This plate carries the wiping pad of a robot held to glass by a fan, and floats so that the pad follows the pane. Datum: robot's middle on the glass, z off it.

- Pad: 3 mm thick, foam on top, opening 172 x 101 mm; hung on 1.5 mm tape. The plate must seal on the foam.
- Air passes up to a central 32 mm inlet.
- Chassis: underside z = 15.2. Spring cups at (±76, ±68) have ceilings at z = 22.2 and 6.6 mm guide bores up to z = 24.
- Travel: 1.5 mm toward the glass, 2.5 mm away.
- A rubber lip bears on top, round 199 x 116 mm.
- Track units: 97 mm wide, from y = ±82 outward; gearboxes overhang inward above z = 9.
- Sensors look down at (±107.3, ±108.5), in hoods down to z = 4.6. Clear 1 mm strips there.
- Screwdriver access at (±66, ±106) and (±107, ±72).
- Pad force 11 N. 60,000 a year.

The plate has to float, seal and let air through, so it is one ABS moulding: a 1.8 mm skin at z = 4.5, with a 1.5 mm edge wall.

Four 6 mm posts slide in the guide bores. They end at z = 25.5, so a washer-head screw on each meets the cup after 1.5 mm: the lower stop. Eight ribs up to z = 12.7 meet the chassis after 2.5 mm: the upper stop.

The air field has 288 holes of 3 mm, 2,040 mm² against the inlet's 800, so it throttles little. A bead of 192 x 126 mm below the skin bites 0.3 mm into the foam. A second rib presses the pad's edge on the glass.

Notches 102 mm wide clear the tracks, and the wall is cut down to the skin under the gearboxes. At full rise the skin reaches z = 8.8, just under them. Corner pods go down to z = 1.6 and surround the sensor hoods.

The part in CadQuery (millimetres):

```python
"""Pad plate."""

import math
import cadquery as cq

WALL, THIN, RIB, DRAFT = 1.8, 1.5, 1.2, 0.5
PILOT_D = 2.3
WELL_D = 6.6
NARROW = 1.2
CORNER_R = 10
ROPE_SCREW_X = 13
ROPE_SCREW_Y = -111
ROPE_SCREW_Z = 24
ROPE_SCREWS = [(s * ROPE_SCREW_X, ROPE_SCREW_Y) for s in (-1, 1)]
SHELL_SCREWS = [(sx * x, sy * y, z) for x, y, z in ((66, 106, 43), (107, 72, 32)) for sx in (-1, 1) for sy in (-1, 1)] + [(x, y, ROPE_SCREW_Z) for x, y in ROPE_SCREWS]
CHASSIS_Z = 15.2
PLATE_HALF, PLATE_Z, PLATE_TOP = 118.5, 4.5, 12.6
SKIN_Z = PLATE_Z + WALL
DROP, RISE = 1.5, 2.5  # its travel; on a step of 1.4 mm the chassis pitches 1.2 degrees against it, which takes 1.8 at the outer stop ribs
NOTCH_HALF, NOTCH_Y = 51, 80.5
POD_Z = 1.6
POD_BACK = 2.5
POD_R = 8.2
POD_CHORD = 1
HOLE_D, HOLE_PITCH, HOLE_ROWS = 3, 6.8, [12, 12, 11, 11, 10, 9, 7]  # holes in each row of a quarter of the field
STOP_RIBS = (61, 86)
POSTS, POST_D, CUP_Z = [(x, y) for x in (-76, 76) for y in (-68, 68)], 6, 24
SPRING_WIRE = 0.5
SPRING_D = 8.4
PAD = (239, 233)
PAD_T = 2
BACKING_T = 1
PAD_CHAMFER = 30
PAD_TOP = PAD_T + BACKING_T
BEAD, BEAD_R, BEAD_BITE, PRESS_INSET = (192, 126), 26, 0.3, 4  # ribs under the plate: one seals in the foam, the other presses the pad's edge
TAPE = (40, 16)


def discs(spots, d):
    return [cq.Wire.makeCircle(d / 2, cq.Vector(*spot), cq.Vector(0, 0, 1)) for spot in spots]


def strips(*spans):
    """Rectangles, each from (x0, y0) to (x1, y1)."""
    return [
        cq.Workplane().center((x0 + x1) / 2, (y0 + y1) / 2).rect(abs(x1 - x0), abs(y1 - y0)).val()
        for x0, y0, x1, y1 in spans
    ]


def outline(*quarter):
    """A closed wire, symmetric in x and y, from the corners (x, y, radius) of its first quarter."""
    points = [
        cq.Vector(sx * x, sy * y, 0)
        for sx, sy, step in ((1, 1, 1), (-1, 1, -1), (-1, -1, 1), (1, -1, -1))
        for x, y, _ in quarter[::step]
    ]
    wire = cq.Wire.makePolygon(points, close=True)
    for x, y, r in quarter:
        corners = [v for v in wire.Vertices() if abs(abs(v.X) - x) < 1e-3 and abs(abs(v.Y) - y) < 1e-3]
        wire = wire.fillet2D(r, corners)
    return wire


def rounded(w, h, r):
    return outline((w / 2, h / 2, r))


def grow(wires, z0, z1, draft=DRAFT):
    """Solids on closed wires from z0, where they have their size, to z1; they narrow on the way."""
    solids = []
    for wire in wires:
        base = wire.translate(cq.Vector(0, 0, z0))
        if draft:
            end = wire.offset2D(-abs(z1 - z0) * math.tan(math.radians(draft)), "intersection")[0]
            solids.append(cq.Solid.makeLoft([base, end.translate(cq.Vector(0, 0, z1))], True))
        else:
            solids.append(cq.Solid.extrudeLinear(base, [], cq.Vector(0, 0, z1 - z0)))
    return cq.Workplane().newObject(solids)


def pilots(spots, z0, z1, d=PILOT_D):
    """Cored holes for tapping screws, from their mouths at z0."""
    return grow(discs(spots, d + 0.1), z0, z1, 0.6)


CORNERS = [
    cq.Location(
        cq.Vector(sx * (PLATE_HALF - NARROW - CORNER_R), sy * (PLATE_HALF - CORNER_R), 0),
        cq.Vector(0, 0, 1),
        math.degrees(math.atan2(sy, sx)),
    )
    for sy in (-1, 1)
    for sx in (-1, 1)
]


def half_moon(r, chord, fillet=0.6):
    """A corner's sensor opening: a circle cut off behind its middle."""
    x = fillet - chord
    y = math.sqrt((r - fillet) ** 2 - x**2)
    k = r / (r - fillet)
    return (
        cq.Workplane()
        .moveTo(-chord, y)
        .lineTo(-chord, -y)
        .tangentArcPoint((k * x, -k * y), relative=False)
        .threePointArc((r, 0), (k * x, k * y))
        .tangentArcPoint((-chord, y), relative=False)
        .close()
        .val()
    )


def pod_outline():
    tip = CORNER_R * math.sqrt(2)
    points = [(tip, 0), (-POD_BACK, tip + POD_BACK), (-POD_BACK, -tip - POD_BACK)]
    wire = cq.Wire.makePolygon([cq.Vector(x, y, 0) for x, y in points], close=True)
    wire = wire.fillet2D(CORNER_R, [v for v in wire.Vertices() if v.X > tip - 0.01])
    return wire.fillet2D(2.4, [v for v in wire.Vertices() if v.X < -POD_BACK + 0.01])


def plate_outline(inset=0.0):
    half = PLATE_HALF - inset
    notch = NOTCH_HALF + inset
    return outline(
        (half - NARROW, half, CORNER_R - inset),
        (notch, half, 2.4 - inset),
        (notch, NOTCH_Y - inset, 5 + inset),
    )


def pad_edge(inset=0.0):
    """The pad's outer edge: a square with cut corners and a notch for each track."""
    x, y = PAD[0] / 2 - inset, PAD[1] / 2 - inset
    cut = PAD_CHAMFER - (2 - math.sqrt(2)) * inset
    notch = NOTCH_HALF + inset - 0.5
    return outline(
        (x, y - cut, 9 - inset),
        (x - cut, y, 9 - inset),
        (notch, y, 9 - inset),
        (notch, NOTCH_Y - inset, 5 + inset),
    )


post_top = CUP_Z + DROP
holes = [(sx * (i + 1) * HOLE_PITCH, sy * (k + 1) * HOLE_PITCH) for k, count in enumerate(HOLE_ROWS) for i in range(count) for sx in (-1, 1) for sy in (-1, 1)]

plate = (
    grow([plate_outline()], PLATE_Z, PLATE_TOP)
    .cut(grow([plate_outline(THIN)], PLATE_TOP, SKIN_Z))
    .cut(grow(strips((-NOTCH_HALF + 6, -NOTCH_Y - 2, NOTCH_HALF - 6, NOTCH_Y + 2)), PLATE_TOP, SKIN_Z))  # the gearboxes reach over these edges
)

# Ribs, clear of the seal's lip; those at the front and back rim are the upper stop
stops = strips(*[(sx * x - RIB / 2, sy * 92, sx * x + RIB / 2, sy * (PLATE_HALF - 0.4)) for x in STOP_RIBS for sx in (-1, 1) for sy in (-1, 1)])
plate = (
    plate.union(grow(stops, CHASSIS_Z - RISE, SKIN_Z - 0.2, -DRAFT))
    .union(grow(strips(*[(s * 107 - RIB / 2, -66, s * 107 + RIB / 2, 66) for s in (-1, 1)]), SKIN_Z, SKIN_Z + 2.8, 0))
    .union(grow(strips((-80, -RIB / 2, 80, RIB / 2), (-RIB / 2, -47, RIB / 2, 47)), SKIN_Z, SKIN_Z + 1.5, 0))
    .union(grow(strips((-83, -RIB / 2, 83, RIB / 2), (-RIB / 2, -48.5, RIB / 2, 48.5)), PLATE_Z, PLATE_Z - 1.5, 0))
)

# Under the plate: the bead that closes the vacuum room, and the rib that presses the pad's edge on the glass
bead = grow([rounded(BEAD[0] + RIB, BEAD[1] + RIB, BEAD_R + RIB / 2)], PLATE_Z, PAD_TOP - BEAD_BITE, 0).cut(
    grow([rounded(BEAD[0] - RIB, BEAD[1] - RIB, BEAD_R - RIB / 2)], PLATE_Z, PAD_TOP - BEAD_BITE, 0)
)
press = (
    grow([pad_edge(PRESS_INSET)], PLATE_Z, PAD_TOP, 0)
    .cut(grow([pad_edge(PRESS_INSET + RIB)], PLATE_Z, PAD_TOP, 0))
    .cut(grow(strips((-TAPE[0] / 2 - 2, -NOTCH_Y, TAPE[0] / 2 + 2, NOTCH_Y)), PLATE_Z, PAD_TOP, 0))
)
plate = plate.union(bead).union(press)

# Guide posts with a lead-in, and spring seats
plate = (
    plate.union(grow(discs(POSTS, POST_D), post_top - 0.8, SKIN_Z - 0.2, -DRAFT))
    .union(grow(discs(POSTS, POST_D), post_top - 0.8, post_top, 35))
    .union(grow(discs(POSTS, SPRING_D - 2 * SPRING_WIRE - 0.3), SKIN_Z, SKIN_Z + 2, 0))
    .cut(pilots(POSTS, post_top, post_top - 9))
    .cut(grow(discs(POSTS, 3.4), PLATE_Z, post_top - 10.5, 0.7))
)

# Corner pods
pod = pod_outline()
opening = half_moon(POD_R, POD_CHORD)
for corner in CORNERS:
    spots = [(corner * cq.Location((-0.1, s * (POD_R + 2.4), 0))).toTuple()[0] for s in (-1, 1)]
    plate = (
        plate.union(grow([pod.moved(corner)], PLATE_Z, POD_Z, 2))
        .cut(grow([opening.moved(corner)], POD_Z, SKIN_Z))
        .cut(grow(discs(spots, 2.2), SKIN_Z, POD_Z + THIN, 1))
    )

# Air holes, and the way for a driver to the shell's screws
plate = plate.cut(grow(discs(holes, HOLE_D), PLATE_Z, SKIN_Z, 0)).cut(
    grow(discs([(x, y) for x, y, _ in SHELL_SCREWS if (x, y) not in ROPE_SCREWS], WELL_D + 0.6), PLATE_Z, SKIN_Z, 0)
)

result = plate
```
